Server equipment screws to four of these upright rails, two at each side of a 32U cabinet, to IEC 60297: 9.5 mm square holes, three in each 44.45 mm unit, 465.1 apart across the cabinet, with 450.85 clear between the rails. The frame leaves 1,434 of height.

Each rail lies against three horizontal beams whose faces are 255 from the cabinet's centre plane. From mid height the beams are at -488.95, +88.9 and +488.95. An M6 bolt with a 6.4 mm square neck comes through each beam's slot, and its nut goes on from inside the cabinet. The rail carries up to 2.9 kN, shared by the three bolts. Left and right rails face each other, front and rear ones face opposite ways. We need 8,000 a year, for indoor use.

The rail needs one face for the equipment and one against the beams, so it is an angle. The equipment face reaches 29.6 mm in from the beams, which sets the 450.85 opening; the other leg is 45 deep. It is 2 mm DC01, turret punched and folded once. All holes are indexed from one end, so the unit pitch doesn't drift.

The length is 1,426.4: 32 units plus 4 mm, inside the 1,434.

The bolt holes are 6.8 square, 25 behind the face, and hold the bolts' necks. There are four, at ±88.9 and ±488.95, though only three are used. That lets the same rail be turned end for end for the opposite corner, so one part serves all four. A further row of 9.5 squares, one a unit, runs down the deeper leg.

The part in FreeCAD (millimetres):

```python
"""Mounting rail. x along its height; the 19-inch face lies on y = 0, the web on z = 0."""

import math

import FreeCAD as App
import Part
from FreeCAD import Vector

RAIL_T = 2
U, UNITS, SQUARE, SQUARE_STEP, HOLE_SPAN, OPENING = 44.45, 32, 9.5, 15.875, 465.1, 450.85
RAIL_X = 255
RAIL_D = 45
RAIL_BOLT = 25
RAIL_L = UNITS * U + 4
RAIL_W = RAIL_X - OPENING / 2
BEAM_UNITS = (-11, 2, 11)  # from mid height
NECK_HOLE = 6.8
BOTH = (1, -1)


def row(count, pitch):
    return [(k - (count - 1) / 2) * pitch for k in range(count)]


BEAM_LEVELS = sorted({s * k * U for k in BEAM_UNITS for s in BOTH})  # both ways up, so one hand serves all corners
SQUARE_XS = [x + dx for x in row(UNITS, U) for dx in row(3, SQUARE_STEP)]

t = RAIL_T


def point(y, z):
    return Vector(-RAIL_L / 2, y, z)


def bend(radius):
    """The point halfway round the fold."""
    d = radius * math.sqrt(0.5)
    return point(-2 * t + d, 2 * t - d)


# A folded strip, with an inside radius of one thickness.
profile = Part.Wire([
    Part.LineSegment(point(-RAIL_D, 0), point(-2 * t, 0)).toShape(),
    Part.Arc(point(-2 * t, 0), bend(2 * t), point(0, 2 * t)).toShape(),
    Part.LineSegment(point(0, 2 * t), point(0, RAIL_W)).toShape(),
    Part.LineSegment(point(0, RAIL_W), point(-t, RAIL_W)).toShape(),
    Part.LineSegment(point(-t, RAIL_W), point(-t, 2 * t)).toShape(),
    Part.Arc(point(-t, 2 * t), bend(t), point(-2 * t, t)).toShape(),
    Part.LineSegment(point(-2 * t, t), point(-RAIL_D, t)).toShape(),
    Part.LineSegment(point(-RAIL_D, t), point(-RAIL_D, 0)).toShape(),
])
rail = Part.Face(profile).extrude(Vector(RAIL_L, 0, 0))


def web_hole(x, size):
    return Part.makeBox(size, size, 4 * t, Vector(x - size / 2, -RAIL_BOLT - size / 2, -2 * t))


def face_hole(x, size):
    z = RAIL_X - HOLE_SPAN / 2
    return Part.makeBox(size, 4 * t, size, Vector(x - size / 2, -2 * t, z - size / 2))


neck_holes = [web_hole(x, NECK_HOLE) for x in BEAM_LEVELS]  # for the bolts' square necks
web_squares = [web_hole(x, SQUARE) for x in row(UNITS, U)]
face_squares = [face_hole(x, SQUARE) for x in SQUARE_XS]

result = rail.cut(neck_holes + web_squares + face_squares)
Part.show(result)
```
